Middle section of a micro servo's case. x is from the case's centre, z from its underside.

1. Fills z 8 to 19, 23 × 12 mm in plan, up to 12.6 wide by the motor. Four M1.2 screws pass at (±10.4, ±4.9).
2. Keys into the top section's pocket (4 × 7.6, x 8.7) and 10.6 wide gear room, and the bottom's 10.6 wide rebate from x −10.8.
3. Motor, x 5.75: Ø10 × 15, face at z 16.4, nose Ø2.4 × 0.5. It sheds 1.1 W.
4. Bearing, x −5.6: Ø7, z 14.65 to 17.15, 100 N.
5. Gear pin, x 0.8: Ø1.2, from z 16.5.
6. Gears above z 17.3, radii 5.32, 4.72 and 1.44 about x −5.6, 0.8 and 5.75.
7. Potentiometer 8.4 square with 3 mm corner radii, x −5.6, top at z 14.1; board bonded beneath at z 5.8.
8. Lead grommet 5 × 2.4, spline end, centred on z 8. Its inner flange, 4 wide, 4.2 high and 1.2 thick, bears behind the end wall from x −10.8.
9. Splashes and dust. 3,000 a year.

Three axes must keep their distances, and the motor's heat must get out, so this is one piece of 6061-T6, milled from bar and anodised. The gear deck lies at z 17.2. The bearing seat (6.99 mm), the pin's hole (1.21) and the nose's hole (2.41) can be cut in one holding, which keeps the centres true.

The motor's bore comes from below, in another holding. It is 10.15 mm, so 0.075 a side takes up that offset and the epoxy, and the nose alone centres the motor. The deck over it is 0.8 mm thick.

The gear room leaves 0.6 mm of wall at the sides and 0.5 at the spline end. Four flutes, 0.1 mm deep, run round each end; the top one laps the lowest 0.1 mm of the gear room, where 0.5 and 0.4 are left. A raised ring of 0.1 mm round the pin carries the lowest gear clear of the deck. Upward, a spigot and tongues 0.8 mm high enter the top section; downward, a lip of 2.2 mm enters the bottom. All have 0.02 mm of play a side and a 0.3 mm chamfer. Over the board only the lip's rim is left to bond to.

The model, in CadQuery:

```python
"""Middle case. z = 0 is its lower seam, 8 mm above the underside of the whole case."""

import math
import cadquery as cq

LENGTH = 23
WIDTH = 12
CORNER_R = 1
LOW_SEAM = 8
TOP_SEAM = 19
MIDDLE_H = TOP_SEAM - LOW_SEAM
OUTPUT_X = -5.6
PIN_X, MOTOR_X = 0.8, 5.75
SWELL_X, SWELL_R, SWELL_BLEND = 5.5, 6.3, 4
FLUTE_H, FLUTE_DEPTH, FLUTE_PITCH, FLUTE_TOP, FLUTE_RUNOUT_R = 1, 0.1, 2.2, 17.3, 3
FLUTE_MOTOR_END, FLUTE_SPLINE_ENDS = 8, (0.5, -1.5, -3.5, -5.2)
SCREW_X = 10.4
SCREW_Y = 4.9
SCREW_HOLE = 1.3
SCREWS = [(i * SCREW_X, j * SCREW_Y) for i, j in ((1, 1), (-1, 1), (-1, -1), (1, -1))]
FIT, PRESS, SLIP = 0.02, 0.01, 0.01  # play a side at the spigots; interference and play on the diameter at the seats
LEAD_IN, FINE_LEAD_IN = 0.3, 0.15  # chamfers at the seats; the fine one where the wall or the seat is too small for more
GEAR_ROOM_R = 5.3
DECK = 17.2
SPIGOT_X, SPIGOT_L, SPIGOT_W, SPIGOT_R, SPIGOT_H, TONGUE_X, TONGUE_L = 8.7, 4, 7.6, 1.6, 0.8, -1.9, 2.6
DECK_ROOMS, THRUST_D, THRUST_H = ((OUTPUT_X, 5.4), (PIN_X, 4.85), (MOTOR_X, 1.7)), 2.6, 0.1  # place and radius of each room
BOARD_ROOM_X, BOARD_ROOM_Y, BOARD_ROOM_CUT, BOARD_ROOM_R = (-10.8, 1.6), 5.3, 2.5, 1.6
WIRE_ROOM_END = -0.6
WIRE_ROOM_TOP = 12
LIP_H, LIP_WALL, LIP_RELIEF = 2.2, 0.8, 1.5
NOTCH_W, NOTCH_H, FLANGE_ROOM_L, FLANGE_ROOM_TOP = 5, 2.4, 3, 10.3
LOWER_BEARING_D, LOWER_BEARING_LOW, LOWER_RELIEF = 7, 14.65, 5.5  # outside, and level of its lower face
LOWER_BEARING_SEAT = LOWER_BEARING_D - PRESS
PIN_D = 1.2
PIN_L = 10
PIN_Z = 16.5
PIN_ROOM = 0.2
MOTOR_FACE = 16.4
MOTOR_BORE = 10.15
NOSE_D = 2.4
POT_W = 8.4
POT_R = 3
POT_TOP = 14.1
POT_PLAY = 0.1
FLANGE_W = 4


def level(z, x=0):
    return cq.Workplane("XY", origin=(x, 0, z))


def rod(x, z, d, h):
    return level(z, x).circle(d / 2).extrude(h)


def rounded_block(x, z, length, width, h, r):
    return level(z, x).rect(length, width).extrude(h).edges("|Z").fillet(r)


def lead_in(x, z, d, size=LEAD_IN):
    """The cone that chamfers the mouth of a seat which opens up."""
    cone = cq.Solid.makeCone(d / 2 - size, d / 2 + size, 2 * size, cq.Vector(x, 0, z - 2 * size), cq.Vector(0, 0, 1))
    return cq.Workplane(obj=cone)


def swollen_block():
    """The lower two sections swell round the motor."""

    def in_corner(edge):
        c = edge.Center()
        return abs(abs(c.y) - WIDTH / 2) < 1e-5 and abs(math.hypot(c.x - SWELL_X, c.y) - SWELL_R) < 1e-5

    return (
        rounded_block(0, 0, LENGTH, WIDTH, MIDDLE_H, CORNER_R)
        .union(rod(SWELL_X, 0, 2 * SWELL_R, MIDDLE_H))
        .intersect(level(0).rect(LENGTH, 2 * WIDTH).extrude(MIDDLE_H))
        .edges("|Z")
        .filter(in_corner)
        .fillet(SWELL_BLEND)
    )


def board_room(h, inset=0, end=BOARD_ROOM_X[1]):
    """The board's room, with two corners cut back for the case screws."""
    x0, x1, y = BOARD_ROOM_X[0] + inset, end - inset, BOARD_ROOM_Y - inset
    cut = BOARD_ROOM_CUT - inset * (2 - math.sqrt(2))
    return (
        level(-LIP_H)
        .polyline([(x1, -y), (x1, y), (x0 + cut, y), (x0, y - cut), (x0, cut - y), (x0 + cut, -y)])
        .close()
        .extrude(h)
        .edges("|Z")
        .fillet(BOARD_ROOM_R)
    )


def flute_ends(k):
    """Where the k-th pair of flutes from the top is still at full depth."""
    runout = math.sqrt(FLUTE_DEPTH * (2 * FLUTE_RUNOUT_R - FLUTE_DEPTH))
    return FLUTE_SPLINE_ENDS[k] - runout, FLUTE_MOTOR_END + runout


def flute(z, end, side):
    """One flute below z, round the left (-1) or right (1) end of the case."""
    x, y, r = LENGTH / 2 - FLUTE_DEPTH, WIDTH / 2 - FLUTE_DEPTH, CORNER_R - FLUTE_DEPTH
    outside = side * (LENGTH + 1) / 2
    return (
        level(z - FLUTE_H)
        .moveTo(side * x, 0)
        .lineTo(side * x, y - r)
        .tangentArcPoint((-side * r, r))
        .lineTo(end, y)
        .tangentArcPoint((-side * FLUTE_RUNOUT_R, FLUTE_RUNOUT_R))
        .lineTo(outside, y + FLUTE_RUNOUT_R)
        .lineTo(outside, 0)
        .close()
        .extrude(FLUTE_H)
        .mirror("XZ", union=True)
    )


deck, seat = DECK - LOW_SEAM, LOWER_BEARING_LOW - LOW_SEAM
part = swollen_block()

# Four shallow milled flutes round each end
for k in range(len(FLUTE_SPLINE_ENDS)):
    for end, side in zip(flute_ends(k), (-1, 1)):
        part = part.cut(flute(FLUTE_TOP - k * FLUTE_PITCH - LOW_SEAM, end, side))

# Spigot and tongues into the top case, and the gear deck
spigot = rounded_block(SPIGOT_X, MIDDLE_H, SPIGOT_L - 2 * FIT, SPIGOT_W - 2 * FIT, SPIGOT_H, SPIGOT_R - FIT)
# It spans the gear room; the deck's rooms leave a tongue at each of its ends.
tongue_bar = rounded_block(TONGUE_X, MIDDLE_H, TONGUE_L, 2 * (GEAR_ROOM_R - FIT), SPIGOT_H, LEAD_IN + FINE_LEAD_IN)
for boss in (spigot, tongue_bar):
    part = part.union(boss.faces(">Z").edges().chamfer(LEAD_IN))
for x, radius in DECK_ROOMS:
    part = part.cut(rod(x, deck, 2 * radius, MIDDLE_H + SPIGOT_H - deck))
part = (
    part.union(rod(PIN_X, deck, THRUST_D, THRUST_H))
    .cut(rod(PIN_X, PIN_Z - PIN_ROOM - LOW_SEAM, PIN_D + SLIP, PIN_L))
    .cut(rod(OUTPUT_X, seat, LOWER_BEARING_SEAT, deck - seat))
    .cut(rod(OUTPUT_X, 0, LOWER_RELIEF, seat))
    .cut(lead_in(PIN_X, deck + THRUST_H, PIN_D, FINE_LEAD_IN))
    .cut(lead_in(OUTPUT_X, deck, LOWER_BEARING_SEAT))
)

# Lip into the bottom case, rooms for wires and potentiometer, and the motor's bore with the pilot for its nose
lip = board_room(LIP_H, FIT).faces("<Z").edges().chamfer(LEAD_IN)
# Over the board only the lip's rim is left, outside all pads and tracks.
lip_relief = board_room(LIP_RELIEF, LIP_WALL, MOTOR_X)
wire_room = board_room(LIP_H + WIRE_ROOM_TOP - LOW_SEAM, LIP_WALL, WIRE_ROOM_END + LIP_WALL)
flange_room = (
    level(-LIP_H, BOARD_ROOM_X[0] + FLANGE_ROOM_L / 2)
    .slot2D(FLANGE_W + FLANGE_ROOM_L, FLANGE_ROOM_L, 90)
    .extrude(LIP_H + FLANGE_ROOM_TOP - LOW_SEAM)
)
pot_room = rounded_block(OUTPUT_X, 0, POT_W + 2 * POT_PLAY, POT_W + 2 * POT_PLAY, POT_TOP - LOW_SEAM, POT_R + POT_PLAY)
part = (
    part.union(lip)
    .cut(lip_relief)
    .cut(wire_room)
    .cut(flange_room)
    .cut(pot_room)
    .cut(rod(MOTOR_X, -LIP_H, MOTOR_BORE, LIP_H + MOTOR_FACE - LOW_SEAM))
    .cut(rod(MOTOR_X, -LIP_H, NOSE_D + SLIP, LIP_H + deck))
)

# Lead notch, and the gap in the lip behind it
part = part.cut(level(0, -LENGTH / 2).box(NOTCH_W, NOTCH_W, NOTCH_H))
part = part.cut(level(-LIP_H, BOARD_ROOM_X[0]).rect(FLANGE_ROOM_L, FLANGE_W + FLANGE_ROOM_L).extrude(LIP_H))
part = part.cut(level(0).pushPoints(SCREWS).circle(SCREW_HOLE / 2).extrude(MIDDLE_H))

result = part
```
